A hollow stand is needed between a motor's housing and its power connector, with room inside for the leads. Heights are from the housing's flat top; positions are from the centre of the screw pattern.

- Housing: flat for 52 mm across the motor; M3 x 35 screws on a 41 mm square, entering 4.2 mm. A 1 mm gasket seals at 0.8 mm and mustn't be crushed.
- Inside must lie a lead opening, 18 mm across the motor and 8 mm along it, 16.5 mm to the rear, with its sleeve's collar, 0.9 mm wider all round, and an M4 earth screw with a lug 8 mm wide, 10 mm to the rear and 17 mm aside.
- Connector, pointing up: plate 38 mm square with corners of 4.5 mm radius, 3.2 mm thick; M3 x 8 screws on a 29.4 mm square, on a gasket squeezed to 0.8 mm. Its body is 28.6 mm across; solder cups reach 8 mm down.
- Four leads, 2.4 mm thick, each need a loop with 7.5 mm bends.
- Connector seat no higher than 40 mm.
- Coolant spray, IP65; no standing water round the connector. 12,000 a year.

The stand is a box with a deck, open below, so it draws cleanly from a die; I cast it in A380. It is 49.5 mm square, within the housing's flat, and rises 30.5 mm above its gasket. The room inside is 43.5 mm square, just enough to enclose the lead opening.

Under the deck are 19.8 mm for the loops; the solder cups end about 17 mm above the housing. The connector's plate lies in a well 7 mm deep. A well would hold coolant, so a notch 10 mm wide drains it through one side.

Corner feet, 0.8 mm high, set the gasket's squeeze and locate it. The long screws run down the corners, outside the gasket.

The connector's screws enter 4 mm. Their holes are drilled 6.8 mm deep into a 4.5 mm deck, so bosses 3.7 mm high close them below and no water gets in. Foot and gasket seat are milled flat.

The part in CadQuery (millimetres):

```python
"""Pedestal."""

from math import radians, tan
import cadquery as cq

stock = 0.5
draft_in = 2.5
clear_d = {2.5: 2.9, 3: 3.4, 4: 4.5, 5: 5.5}
gasket_gap = 0.8
foot_off = 1  # the corner feet begin so far outside the long screws' centres
blind_boss_d, blind_boss_h = 5.6, 3.7  # closes each hole that is tapped from outside
plate_tap_depth, plate_drill_depth = 6, 6.8  # for the connector's screws, which enter 4
head_seat_d = 6
pedestal_w = 49.5
pedestal_h = 30.5
pedestal_r = 1.5
pedestal_pitch = 41
pedestal_sunk = 0.5
pedestal_room, pedestal_boss_d, pedestal_deck = 43.5, 7.5, 4.5
well_w, well_depth, well_r, well_hole, drain_w = 38.7, 7, 5, 29.5, 10
power_pitch = 29.4


def square_of(pitch):
    return [(u * pitch / 2, v * pitch / 2) for u, v in ((1, 1), (-1, 1), (-1, -1), (1, -1))]


def lean(depth, angle=draft_in):
    return abs(depth) * tan(radians(angle))


def rounded_square(width, radius):
    return cq.Sketch().rect(width, width).vertices().fillet(radius).reset()


def cored_square(width, pitch, boss_d, corner_r=2.5):
    """The room in a square box that has a screw boss in each corner."""
    return (
        cq.Sketch()
        .rect(width, width)
        .parray(pitch / 2 ** 0.5, 45, 360, 4)
        .circle(boss_d / 2, mode="s")
        .reset()
        .vertices("<X or >X or <Y or >Y")
        .fillet(corner_r)
        .reset()
    )


def between_feet(pitch):
    """What the four corner feet of a square box leave free: a square that stands on its tip."""
    side = pitch * 2 ** 0.5 + 2 * foot_off
    return cq.Sketch().rect(side, side, 45)


def pedestal_casting():
    """Parted at its foot; Z = 0 is the gasket's seat, once milled, 0.8 above the housing. The connector's plate lies in a well in the top, which drains toward +Y, across the motor."""
    foot, deck = -gasket_gap - stock, pedestal_h - well_depth - pedestal_deck
    floor = pedestal_h - well_depth
    room = (
        cq.Workplane("XY", origin=(0, 0, foot))
        .placeSketch(cored_square(pedestal_room, pedestal_pitch, pedestal_boss_d))
        .extrude(deck - foot, taper=2.1)
    )
    well = (
        cq.Workplane("XY", origin=(0, 0, floor))
        .placeSketch(rounded_square(well_w, well_r))
        .extrude(well_depth, taper=-4)
    )
    casting = (
        cq.Workplane("XY", origin=(0, 0, foot))
        .placeSketch(rounded_square(pedestal_w, pedestal_r))
        .extrude(pedestal_h - foot, taper=0.9)
        .cut(room)
        .cut(well)
    )
    for level, radius in ((deck, 1), (floor, 0.6)):
        casting = casting.edges().filter(lambda e: abs(e.Center().z - level) < 0.01).fillet(radius)

    drain_top = drain_w / 2 + lean(well_depth, 4)
    drain = (
        cq.Workplane("XZ")
        .polyline([
            (-drain_w / 2, floor),
            (drain_w / 2, floor),
            (drain_top, pedestal_h),
            (-drain_top, pedestal_h),
        ])
        .close()
        .extrude(-pedestal_w)
    )
    bosses = (
        cq.Workplane("XY", origin=(0, 0, deck))
        .polarArray((power_pitch + pedestal_pitch) / 4 * 2 ** 0.5, 45, 360, 4)
        .slot2D((pedestal_pitch - power_pitch) / 2 ** 0.5 + blind_boss_d, blind_boss_d)
        .extrude(-blind_boss_h, taper=5)
    )
    hole = cq.Solid.makeCone(
        well_hole / 2, well_hole / 2 + lean(pedestal_deck, 4.5), pedestal_deck, cq.Vector(0, 0, deck)
    )
    return casting.cut(drain).union(bosses).cut(cq.Workplane(obj=hole))


milled = (
    cq.Workplane("XY", origin=(0, 0, -gasket_gap))
    .rect(2 * pedestal_w, 2 * pedestal_w)
    .extrude(-2 * stock)
)
gap = cq.Workplane("XY").placeSketch(between_feet(pedestal_pitch)).extrude(-gasket_gap)

pedestal = (
    pedestal_casting()
    .cut(milled)
    .cut(gap)
    .copyWorkplane(cq.Workplane("XY", origin=(0, 0, pedestal_h)))
    .pushPoints(square_of(pedestal_pitch))
    .cboreHole(clear_d[3], head_seat_d, pedestal_sunk)
    .copyWorkplane(cq.Workplane("XY", origin=(0, 0, pedestal_h - well_depth)))
    .pushPoints(square_of(power_pitch))
    .hole(3, plate_tap_depth)
    .copyWorkplane(cq.Workplane("XY", origin=(0, 0, pedestal_h - well_depth)))
    .pushPoints(square_of(power_pitch))
    .hole(2.5, plate_drill_depth)
)

result = pedestal
```
